Air in an incubator comes down a duct on the back wall and must sweep over an open water pan before it enters the chamber. A cover over the rear of the pan guides it, and keeps stray UV light from the duct off the cells above.

Distances are from the duct's front face, the chamber floor and the middle.
- The duct is 296 mm wide. Its front is 1 mm sheet, with two slots 21 mm wide at ±100 mm, from 86 to 96 mm up. Below 86 mm the front narrows to 292 mm and ends 76 mm up.
- The pan is 262 mm wide and 50 mm high, and reaches 300 mm forward. It slides out to the front with the cover in place.
- The lowest shelf lies 105 mm up.
- Water condenses on the cover and must not stand there.
- It comes out by hand, without tools, and goes into a 121 °C autoclave.
- Make 2,000 a year.

I make a hood with a roof and two sides, and leave its front open for the air and the pan. It is 1 mm stainless 304, punched on the turret press, folded and polished, so the autoclave and standing damp don't harm it.

The hood is 296 mm wide, like the duct, which leaves 16 mm on each side of the pan. The roof holds the air down on the water for 150 mm. It starts 88 mm up at the duct and falls forward at 7°, so condensed water runs off. At the front about 19 mm remains above the pan's rim for the air to leave. The sides are cut at the same 7°, so they stand flat on the floor. A row of fifteen 8 mm holes lies near the low edge, over the pan.

Two tabs, 20 mm wide, pass through the duct's slots and turn down behind the sheet. They hook about 5.5 mm below the slots' lower edges, so a 7 mm lift frees the cover.

CAD program (OpenSCAD, mm):

```openscad
// Pan cover, drawn with its roof level; its front points to -y.
// The origin is the middle of the roof's upper rear edge. In place the cover
// tips 7 degrees down at the front, and this edge lies 1.2 mm before the
// duct's front face and 88 mm above the chamber floor.

$fn = 96;

SHEET = 1;
SHELF_HOLE = 8;
DUCT_X = 148;
HOOD_L = 150;
HOOD_H = 88;
HOOD_SLOPE = 7;
HOOD_GAP = 1.2;
TAB_X = 100;
TAB_W = 20;
EPS = 0.01;

// Section of a bent strip with its outer corner at the origin.
// It runs w towards -x and h towards -y; r is the inside radius.
module fold(w, h, t = SHEET, r = SHEET) {
    intersection() {
        translate([-w, -h]) square([w, h]);
        difference() {
            offset(r = r + t) translate([-w - r - t, -h - r - t]) square([w, h]);
            offset(r = r) translate([-w - r - t, -h - r - t]) square([w, h]);
        }
    }
}

module hood() {
    difference() {
        rotate([90, 0, 0])
            linear_extrude(HOOD_L)
                for (s = [0, 1])
                    mirror([s, 0])
                        translate([DUCT_X, 0])
                            fold(DUCT_X + 1, HOOD_H + 5);

        // Sloped lower edge
        translate([0, HOOD_GAP, 0])
            rotate([-HOOD_SLOPE, 0, 0])
                translate([-DUCT_X - 1, -HOOD_L - 50, -HOOD_H - 50])
                    cube([2 * DUCT_X + 2, HOOD_L + 100, 50]);
    }
}

module tab() {
    translate([-TAB_W / 2, 5, 0])
        rotate([90, 0, 90])
            linear_extrude(TAB_W)
                fold(10, 8);
}

difference() {
    union() {
        hood();
        for (s = [-1, 1])
            translate([s * TAB_X, 0, 0]) tab();
    }
    for (i = [-7:7])
        translate([i * 18, 18 - HOOD_L, -2])
            cylinder(d = SHELF_HOLE, h = 2 + EPS);
}
```
